- Lower housing at the foot end of a bed-top leg exerciser; it carries the electronics and part of the chassis. 1,500 a year.
- Datum: foot end x 0, centreline y 0, bed z 0.
- Cover above: 279 x 330 mm plan, seam at z 25, rising to 46 round the inlet; screws at (30, -118), (38, 48), (120, ±144), (258, ±50). Their bosses, 7 mm across, end at z 54, 54, 56 and 49 in that order.
- Chassis: cross tie's underside at z 6, M4 threads at (220, ±46), two screw heads 9.5 mm across and 2.75 mm high under it at (220, ±9); rail's underside at z 10, M4 thread at (125, 0).
- Supply at (140, 92), holes 69.9 x 44.5; main board at (125, -92), holes 90 x 66; 8 mm free beneath both.
- Snap-in mains inlet for a 3 mm panel, cut-out 47.5 x 27.5, centred at (38, 116, 22.5), facing the corner at 45 degrees.
- 20 mm tubes leave at y ±115, z 25; 12 mm socket at (279, -70, 25).
- Rubber feet 3 mm high.
- Carries about 170 N. Spills run off the rail; mains parts must stay dry and flame-safe.

So many posts and openings in one tray call for injection moulding, and the mains inside calls for flame-rated ABS. The floor fills the space between the feet at z 3 and the tie at z 6, so it is 3 mm; the walls match, which also suits the inlet's snaps.

Six hollow towers, 12.5 mm across at the top, take the cover's screws from below. Eight posts hold the boards 10 mm above the floor, and a 4 mm ring fills the gap under the rail. Two pins beside the supply hold the mains cores.

A thin wall up to z 40 closes off the inlet and supply, so what runs off the rail can't reach them. Six 4 mm drains empty both sides of it.

Walls and posts have draft and leave the mould vertically. Where the thin wall stands above the seam at x 184, its end leans in by 1 degree, as the cover beside it does; if it followed the shell's outward lean, it would overhang by 0.26 mm from z 25 to 40 and catch. The inlet's window faces sideways, so it needs a slide. Tube and socket openings are halved by the seam and need none.

The part in CadQuery (millimetres):

```python
"""Foot shell."""

import math
import cadquery as cq

SIDES = (-1, 1)  # near, far
CLEAR = {3: 3.4, 4: 4.5, 5: 5.5, 6: 6.6}
WALL, SOLE_Z, SEAM_Z = 3, 3, 25
FLOOR_Z = SOLE_Z + WALL
COVER_DRAFT, SHELL_DRAFT, RIB_DRAFT = 1, 1, 1
SHELL_EDGE = 6
FOOT_L, FOOT_HOLLOW = 279, 16
FOOT_SIDE = ((-3, 138), (112, 165), (FOOT_L, 114))
FOOT_CORNERS = (18, 24)
STEP_Z, STEP_X, STEP_Y, STEP_RAMP = 46, 84, 60, 50  # the seam rises over the mains inlet
FACET_AT, FACET_TOP, FACET_BLEND = (38, 116, 22.5), 39.5, 3
INLET_CUT_W = 47.5
INLET_CUT_H = 27.5
FOOT_TOWERS = [(30, -118, 55), (38, 48, 55), (120, -144, 57), (120, 144, 57), (258, -50, 50), (258, 50, 50)]
TOWER_D, TOWER_BORE, TOWER_FLOOR = 12.5, 7.6, 2.5
CORD_Y = -70
SOCKET_D = 12
SOCKET_FLATS = 11
SOCKET_PAD = 20
DAM_X, DAM_Y, DAM_Z, DAM_T = 184, 59, 40, 1.4  # a wall round the inlet and the supply
DRAIN_D = 4
FOOT_DRAINS = [(75, 0), (75, 75), (150, -44), (150, 44), (260, -28), (260, 28)]
POST_H = 10  # under the boards
FORK_X, FORK_H, FORK_D, FORK_GAP = 88, 28, 3, 3.6  # two pins that hold the mains cores beside the supply
SUPPLY_AT = (140, 92)
SUPPLY_HOLES = (69.9, 44.5)
BOARD_AT = (125, -92)
BOARD_HOLES = (90, 66)
AXIS_Z = 34
RAIL_R = 24
RAIL_FLAT = 12
SIDE_Y = 115
SIDE_D = 20
TIE_T = 4
FOOT_TIE_X = 220
RAIL_BOLT_Y, SHELL_BOLT_Y = 9, 46
RAIL_SHELL_X = 125


def grid(centre, pitch):
    return [(centre[0] + i * pitch[0] / 2, centre[1] + j * pitch[1] / 2) for i in SIDES for j in SIDES]


FACET = cq.Plane(FACET_AT, (-1, -1, 0), (-1, 1, -math.sqrt(2) * math.tan(math.radians(SHELL_DRAFT))))
BOARD_POSTS = grid(SUPPLY_AT, SUPPLY_HOLES) + grid(BOARD_AT, BOARD_HOLES)
STEP_INSET = (STEP_Z - SEAM_Z) * math.tan(math.radians(COVER_DRAFT))  # the foot shell is flush at its raised seam; lower down the cover's rim is a drip edge


def housing_plan():
    """Outline of the foot housing at its seam."""
    (x0, y0), (x1, y1), (x2, y2) = FOOT_SIDE
    outline = (
        cq.Workplane("XY")
        .moveTo(x0, -y0)
        .threePointArc((x1, -y1), (x2, -y2))
        .lineTo(x2, y2)
        .threePointArc((x1, y1), (x0, y0))
        .threePointArc((FOOT_HOLLOW, 0), (x0, -y0))
        .wire()
    )
    plan = cq.Face.makeFromWires(outline.val())
    for x, radius in zip((x0, x2), FOOT_CORNERS):
        plan = plan.fillet2D(radius, [v for v in plan.Vertices() if abs(v.X - x) < 0.1])
    return plan


def inset_by(plan, inset, z):
    """A smooth outline of lines and arcs, moved in by inset and laid at z."""
    middle = cq.Vector(FOOT_L / 2, 0, 0)
    edges = []
    for edge in plan.Edges():
        points = [edge.positionAt(t) for t in (0, 0.5, 1)]
        normals = [edge.tangentAt(t).cross(cq.Vector(0, 0, 1)) for t in (0, 0.5, 1)]
        way = 1 if normals[1].dot(middle - points[1]) > 0 else -1
        a, b, c = (p + n * (way * inset) for p, n in zip(points, normals))
        edges.append(cq.Edge.makeLine(a, c) if edge.geomType() == "LINE" else cq.Edge.makeThreePointArc(a, b, c))
    return cq.Wire.assembleEdges(edges).translate(cq.Vector(0, 0, z))


def drafted_housing(inset, z0, z1, angle):
    """The housing's plan, laid at z0 and drawn to z1 with its sides leaning in."""
    plan = housing_plan()
    lean = abs(z1 - z0) * math.tan(math.radians(angle))
    return cq.Solid.makeLoft([inset_by(plan, inset, z0), inset_by(plan, inset + lean, z1)], True)


def shell_body(inset=0):
    """The solid form of a lower shell before its seam is cut, or of the room inside it."""
    body = cq.Workplane(obj=drafted_housing(inset + STEP_INSET, STEP_Z + 1, SOLE_Z + inset, SHELL_DRAFT))
    floor = body.faces("<Z").edges()
    if inset:
        body = floor.chamfer(0.6 * (SHELL_EDGE - inset))
    else:
        body = floor.fillet(SHELL_EDGE)
    under = cq.Workplane("XY", origin=(0, 0, FACET_TOP + inset)).rect(1000, 1000).extrude(-100)
    recess = cq.Workplane(FACET).workplane(offset=-inset).rect(200, 100).extrude(80).intersect(under)
    body = body.cut(recess)
    if not inset:
        body = body.faces(cq.selectors.ParallelDirSelector(FACET.zDir)).edges("not >Z").fillet(FACET_BLEND)
    return body


def below_seam():
    """All that lies under the seam between cover and shell."""
    sections = []
    for z, run in ((SEAM_Z, STEP_RAMP), (STEP_Z, 0)):
        x, y = STEP_X + run, STEP_Y - run
        sections.append(cq.Wire.makePolygon([(-110, y, z), (x, y, z), (x, 250, z), (-110, 250, z)], close=True))
    return (
        cq.Workplane("XY", origin=(140, 0, SEAM_Z))
        .rect(500, 500)
        .extrude(-100)
        .union(cq.Solid.makeLoft(sections, True))
    )


def socket_section(play=0):
    """Two flats keep a socket from turning in its hole."""
    return cq.Sketch().circle((SOCKET_D + play) / 2).rect(2 * SOCKET_D, SOCKET_FLATS + play, mode="i")


def openings():
    """What is cut from the shell for the rail, the tubes and the cord."""
    r = RAIL_R + 0.6
    rail = (
        cq.Workplane("YZ", origin=(FOOT_L - 10, 0, AXIS_Z))
        .slot2D(2 * RAIL_FLAT + 2 * r, 2 * r)
        .extrude(80)
    )
    tubes = (
        cq.Workplane("YZ", origin=(FOOT_L - 50, 0, SEAM_Z))
        .pushPoints([(s * SIDE_Y, 0) for s in SIDES])
        .circle((SIDE_D + 0.6) / 2)
        .extrude(110)
    )
    cord = (
        cq.Workplane("YZ", origin=(FOOT_L, CORD_Y, SEAM_Z))
        .placeSketch(socket_section(0.2))
        .extrude(10, both=True)
    )
    return rail.union(tubes).union(cord)


def cone(at, z0, z1, d, angle=RIB_DRAFT):
    """A post or core pin that is d across at its tip, z1, and widens toward its root, z0."""
    grow = abs(z1 - z0) * math.tan(math.radians(angle))
    return cq.Solid.makeCone(d / 2 + grow, d / 2, abs(z1 - z0), cq.Vector(*at, z0), cq.Vector(0, 0, z1 - z0))


def socket_pad(x, length, width, height):
    """Makes the shell flush with the cover, so that the socket's nut clamps both."""
    return (
        cq.Workplane("XY", origin=(x, CORD_Y, SEAM_Z))
        .placeSketch(cq.Sketch().rect(length, width).vertices().fillet(0.5))
        .extrude(-height, taper=SHELL_DRAFT)
    )


def floor_holes(points, d):
    return cq.Workplane("XY").pushPoints(points).circle(d / 2).extrude(FLOOR_Z)


def shell():
    body = (
        shell_body()
        .cut(shell_body(WALL))
        .intersect(below_seam())
        .union(socket_pad(FOOT_L - WALL / 2, WALL, SOCKET_PAD, SOCKET_PAD / 2))
        .cut(socket_pad(FOOT_L - 2 * WALL, 2 * WALL, SOCKET_PAD - 3, SOCKET_PAD / 2 - 1.5))
        .cut(openings())
    )
    for *at, tower_z in FOOT_TOWERS:  # hollow towers with a seat for the cover's boss
        body = (
            body.union(cone(at, FLOOR_Z - 1, tower_z, TOWER_D))
            .cut(cone(at, SOLE_Z - 1, tower_z - 1 - TOWER_FLOOR, TOWER_BORE))
            .cut(cone(at, tower_z, tower_z - 1, 7.3, 10))
            .cut(cq.Workplane("XY", origin=(*at, tower_z)).circle(1.9).extrude(-5))
        )
    return (
        body.cut(floor_holes([(FOOT_TIE_X, s * RAIL_BOLT_Y) for s in SIDES], 11))  # room for the heads of the rail's screws
        .cut(floor_holes([(FOOT_TIE_X, s * SHELL_BOLT_Y) for s in SIDES], CLEAR[4]))
        .cut(floor_holes(FOOT_DRAINS, DRAIN_D))
    )


def dam():
    """Keeps what runs off the rail out of the mains bay; above the seam it stands clear of the cover and leans in with it, to leave the mould."""
    sections = []
    for z in (FLOOR_Z - 1, DAM_Z):
        grow = (DAM_Z - z) * math.tan(math.radians(0.5))
        x0, x1 = DAM_X - DAM_T - grow, DAM_X + grow
        y0, y1 = DAM_Y - grow, DAM_Y + DAM_T + grow
        end = DAM_Y + FOOT_L
        points = [(-20, y0, z), (x1, y0, z), (x1, end, z), (x0, end, z), (x0, y1, z), (-20, y1, z)]
        sections.append(cq.Wire.makePolygon(points, close=True))
    room = (
        shell_body(WALL / 2)
        .intersect(below_seam())
        .union(drafted_housing(WALL + 1, SEAM_Z - 1, STEP_Z + 1, COVER_DRAFT))
    )
    return cq.Workplane(obj=cq.Solid.makeLoft(sections, True)).intersect(room)


def inlet_window(reach):
    """The mains inlet's window, from just inside the wall straight out."""
    return (
        cq.Workplane(cq.Plane(FACET_AT, FACET.xDir, (-1, 1, 0)))
        .workplane(offset=-WALL - 0.6)
        .placeSketch(cq.Sketch().rect(INLET_CUT_W, INLET_CUT_H).vertices().fillet(1.5))
        .extrude(reach)
    )


foot_shell = shell().union(dam())
for at in BOARD_POSTS:
    foot_shell = foot_shell.union(cone(at, FLOOR_Z - 1, FLOOR_Z + POST_H, 6))
    foot_shell = foot_shell.cut(cone(at, FLOOR_Z + POST_H, FLOOR_Z, 2.1, 0.5))
for s in SIDES:
    fork_at = (FORK_X, SUPPLY_AT[1] + s * (FORK_GAP + FORK_D) / 2)
    foot_shell = foot_shell.union(cone(fork_at, FLOOR_Z - 1, FLOOR_Z + FORK_H, FORK_D))

# a ring that the rail lies on
ring = cq.Workplane("XY", origin=(RAIL_SHELL_X, 0, FLOOR_Z))
foot_shell = foot_shell.union(ring.circle(4.5).extrude(TIE_T))
foot_shell = foot_shell.cut(
    cq.Workplane("XY", origin=(RAIL_SHELL_X, 0, FLOOR_Z)).circle(CLEAR[4] / 2).extrude(TIE_T, both=True)
)
foot_shell = foot_shell.cut(inlet_window(2 * WALL))

result = foot_shell
```
